- Carries an undriven, braked front wheel on a fixed axle.
- Datum: the axle's shoulder, with distances measured outward.
- Bearings: two sealed 6204-2RS (20 x 47 x 14), with their outer faces at 0 and 65.
- Wheel: it seats at 55, on a 60.2 mm centre bore, with four M10 bolts on a 100 mm circle. Its centre plane is at 35.
- Brake disc: it lies from 8.7 to 18.7. Its bore is 60 across with two flats 54 apart, and it must float lengthwise. It passes 60 N m.
- Brake housing: bore 62, ending at 37.7.
- Loads: 1,350 N upward, and 300 N sideways at the tread, 211 below the axis.
- Rain, spray and salt.
- Needed: 200 a year.

The side load sets the bearing spread. With 51 between bearing centres, 300 N x 211 mm / 51 mm = 1.2 kN on each. The upward load adds about 0.75 kN, which a 6204 takes easily.

The hub is turned from C45 bar, because nearly every surface that matters is round about one axis. Each end has a 46.98 seat, 14 deep, for a press fit. A 43 bore between them leaves the shoulders that set the spacing.

The barrel is 59.8 across, which leaves 1.1 all round inside the brake housing. Two milled flats, 53.8 apart and 20 long, drive the disc with 0.2 of play, so that it can float. They leave 3.4 of wall over the inner bearing.

The flange is 124 across and 12 thick, from 43 to 55. It clears the brake housing by 5.3 and gives the M10 threads 12 mm. A 60 mm spigot beyond it centres the wheel, so the bolts only clamp. The hub is zinc-plated, with seats and threads masked.

The model, in CadQuery:

```python
"""Front hub."""

from math import cos, radians, sin
import cadquery as cq


def ring(diameter, count, first=0):
    """Points evenly spaced on a pitch circle."""
    return [(diameter / 2 * cos(radians(first + 360 * k / count)), diameter / 2 * sin(radians(first + 360 * k / count))) for k in range(count)]


B6204 = (20, 28.6, 47, 14)
SEAT_FIT = 0.02  # bearing seats N7
HUB_L = 65
HUB_D = 60
HUB_FLANGE = 124
HUB_FACE = 55
WHEEL_BOLTS = ring(100, 4, 45)
HUB_FLATS = (54, 20)
DISC_PLAY = 0.2


def broken(d, low, high, edge):
    """A diameter from low to high with a chamfer at each end (negative in a bore)."""
    return [(d - 2 * edge, low), (d, low + abs(edge)), (d, high - abs(edge)), (d - 2 * edge, high)]


d = HUB_D - DISC_PLAY
FRONT_HUB_OUTSIDE = [(d - 2, 0), (d, 1), (d, HUB_FACE - 12), *broken(HUB_FLANGE, HUB_FACE - 12, HUB_FACE, 1), (HUB_D, HUB_FACE), (HUB_D, HUB_L - 1), (HUB_D - 2, HUB_L)]


def turned(profile):
    """A round piece about Z from its half section (diameter, z)."""
    return cq.Workplane("XZ").polyline([(d / 2, z) for d, z in profile]).close().revolve(360, (0, 0, 0), (0, 1, 0))


def two_seats(bearing, length):
    """A bore with a bearing seat at each end."""
    d, width = bearing[2] - SEAT_FIT, bearing[3]
    return [(d + 1, 0), (d, 0.5), (d, width), (d - 4, width), (d - 4, length - width), (d, length - width), (d, length - 0.5), (d + 1, length)]


across, length = HUB_FLATS

hub = turned([*FRONT_HUB_OUTSIDE, *reversed(two_seats(B6204, HUB_L))])

# M10 wheel bolt holes, through the flange
bolt_holes = (
    cq.Workplane("XY", origin=(0, 0, HUB_FACE + 1))
    .pushPoints(WHEEL_BOLTS)
    .circle(10 / 2)
    .extrude(-(12 + 2))
)

# flats on the barrel
flats = (
    cq.Workplane("XY")
    .pushPoints([(s * ((across - DISC_PLAY) / 2 + 5), 0) for s in (1, -1)])
    .rect(10, HUB_D)
    .extrude(length)
)

result = hub.cut(bolt_holes).cut(flats)
```
